Two tall uprights stand on sliding feet, and a therapist pushes the frame along by hand. Plates on both sides of each upright must keep it from rocking in the direction of travel.

Datum: underside of the foot, on the upright's centre line.

- Foot: 390 mm long and 20 mm thick, with M8 threads in its side at ±100 mm, 10 mm up.
- Upright: 76.2 mm wide, standing on the foot and flush with its side. Slots at ±19.05 mm take M8 screws at any height.
- Load: 75 N m on each plate, reversing.
- One of the four also carries a cable-chain bracket, by M4 screws at ±10 mm and 48 mm up, and an M4 cable clip 30 mm off the centre line, 100 mm up.
- A table stands 77 mm away on the inner side.
- 96 a year, one pattern for all places.

Foot and upright are flush, so a flat plate can lie across both and needs no bend. I cut it by laser from 6 mm 6061-T6.

It is 360 mm long at the foot and tapers up to 76.2 mm, the upright's own width, at 170 mm high. The post screws sit at 145 mm, which puts them 135 mm above the foot screws. Stiffness decides here, not strength: at the post screws the plate is still about 123 mm wide, and 75 N m gives only some 5 MPa before the holes are taken off.

The ends stay 20 mm high, level with the foot's top, so nothing sticks up to catch a shoe.

All four plates get the three M4 threads, although one place uses them. Tapping three small holes costs less than stocking a second pattern, and the plate is symmetrical in its M8 holes, so it fits either side.

The model, in CadQuery:

```python
"""Gusset, drawn lying flat: x runs along the foot from the upright's centre line, y up from the foot's underside, and z out from the face that lies on foot and upright."""

import cadquery as cq

BOTH = (-1, 1)
CLEAR = {3: 3.4, 4: 4.5, 5: 5.5, 6: 6.6, 8: 9, 12: 13}
CELL = 38.1
PORT = CELL / 2
FOOT_T = 20
GUSSET_T, GUSSET_L, GUSSET_H, GUSSET_FOOT_Y, GUSSET_POST_Z, GUSSET_CLIP = 6, 360, 170, 100, 145, (30, 100)
BRACKET_Z = 48
BRACKET_BOLT = 10

GUSSET = [(-GUSSET_L / 2, 0), (GUSSET_L / 2, 0), (GUSSET_L / 2, FOOT_T), (CELL, GUSSET_H), (-CELL, GUSSET_H), (-GUSSET_L / 2, FOOT_T)]
GUSSET_FOOT_SPOTS, GUSSET_POST_SPOTS = [(s * GUSSET_FOOT_Y, FOOT_T / 2) for s in BOTH], [(s * PORT, GUSSET_POST_Z) for s in BOTH]
GUSSET_TAPS = [GUSSET_CLIP, *[(s * BRACKET_BOLT, BRACKET_Z) for s in BOTH]]

gusset = (
    cq.Workplane("XY")
    .polyline(GUSSET)
    .close()
    .extrude(GUSSET_T)
    .edges("|Z and (not <Y)")
    .fillet(6)
    .edges("|Z and <Y")
    .fillet(3)
    .faces(">Z")
    .workplane(origin=(0, 0, GUSSET_T))
    .pushPoints(GUSSET_FOOT_SPOTS + GUSSET_POST_SPOTS)
    .hole(CLEAR[8])
    .faces(">Z")
    .workplane(origin=(0, 0, GUSSET_T))
    .pushPoints(GUSSET_TAPS)
    .hole(4)
)

result = gusset
```
